To spread nitrogen evenly over a porous strip that drops at least 2 mbar, a furnace head needs 240 covers a year for its shield boxes, fed with 6 slm at each end and hot from wafers at 550 °C below. Heights count from the floor the cover stands on and widths from the head's centre plane: the floor spans 7 to 39 mm, its upturned ends stand 306 mm apart with a bend of 0.8 mm inside radius, and the porous strip on it, over a window 240 mm long, is 0.6 mm thick and 30 mm wide. Two 4.76 mm supply tubes come down 29 mm from the centre plane and 133.5 mm to either side of the middle, with 3.3 mm cross holes through both walls, towards the box's long sides, up to 5.2 mm high; a nozzle stands at 6.5 mm, an exhaust gap begins at 39 mm, and the ducts overhead, at 8 mm, must leave 1 mm for the box to lift.

The box needs a roof and two long sides, since its floor already closes the ends. An inverted channel gives these with two bends. I cut it from 0.8 mm 316L by laser, fold it and weld it to the floor.

It fills the room there is: 32 mm wide, which leaves 0.5 mm beside the nozzle, and 7 mm high, which leaves the 1 mm of lift. The inside is 6.2 mm high, so the cross holes of the supply tubes open below the roof.

Above the porous strip the channel has a section of 30.4 x 5.6 mm = 170 mm². At 6 slm, cold, the gas flows along it at no more than about 0.6 m/s, a velocity pressure of 0.2 Pa. The jets from the supply tubes are stronger: each tube's cross hole opens 2 x 8.55 = 17.1 mm², of which the narrowing jets fill about 0.6, which gives about 10 m/s and 60 Pa, nearly a third of the 2 mbar across the strip. But they strike the long sides 13.5 mm beyond the end of the strip's window and spread. Even if all their thrust, 0.125 g/s x 10 m/s = 1.2 mN, turned along the channel, it would come to 1.2 mN / 170 mm² = 7 Pa over the section, under 4% of the 2 mbar. Heat raises the strip's drop faster than their pressure, so no baffle is needed.

Two 4.8 mm holes take the tubes for welding. The lower corners at both ends are rounded to 0.8 mm to sit in the bends of the floor.

The part in CadQuery (millimetres):

```python
"""Inner plenum. A channel, open side down, with a hole for a supply tube near each end."""

import cadquery as cq

NOSE_W = 13
SHIELD_PLAY = 0.5  # beside the nozzle
THIN = 0.8
PLENUM_L = 306
INNER_PLENUM = (NOSE_W / 2 + SHIELD_PLAY, 39)
PLENUM_H = 7
PURGE_HOLE = 4.8
CORNER_X = 133.5
INNER_Y = 45
JOG = 16


def rounded_bar(y0, y1, height, radius):
    """A bar along x, standing on z = 0, with its long top edges rounded."""
    return (
        cq.Workplane("XY", origin=(0, (y0 + y1) / 2, 0))
        .box(PLENUM_L, y1 - y0, height, centered=(True, True, False))
        .edges("|X and >Z")
        .fillet(radius)
    )


span = INNER_PLENUM
tube_y = INNER_Y - JOG

plenum = (
    rounded_bar(span[0], span[1], PLENUM_H, 2 * THIN)
    .cut(rounded_bar(span[0] + THIN, span[1] - THIN, PLENUM_H - THIN, THIN))
    .edges("|Y and <Z")
    .fillet(THIN)
    .faces(">Z")
    .workplane(origin=(0, tube_y, PLENUM_H))
    .pushPoints([(-CORNER_X, 0), (CORNER_X, 0)])
    .hole(PURGE_HOLE, 2 * THIN)
)

result = plenum
```
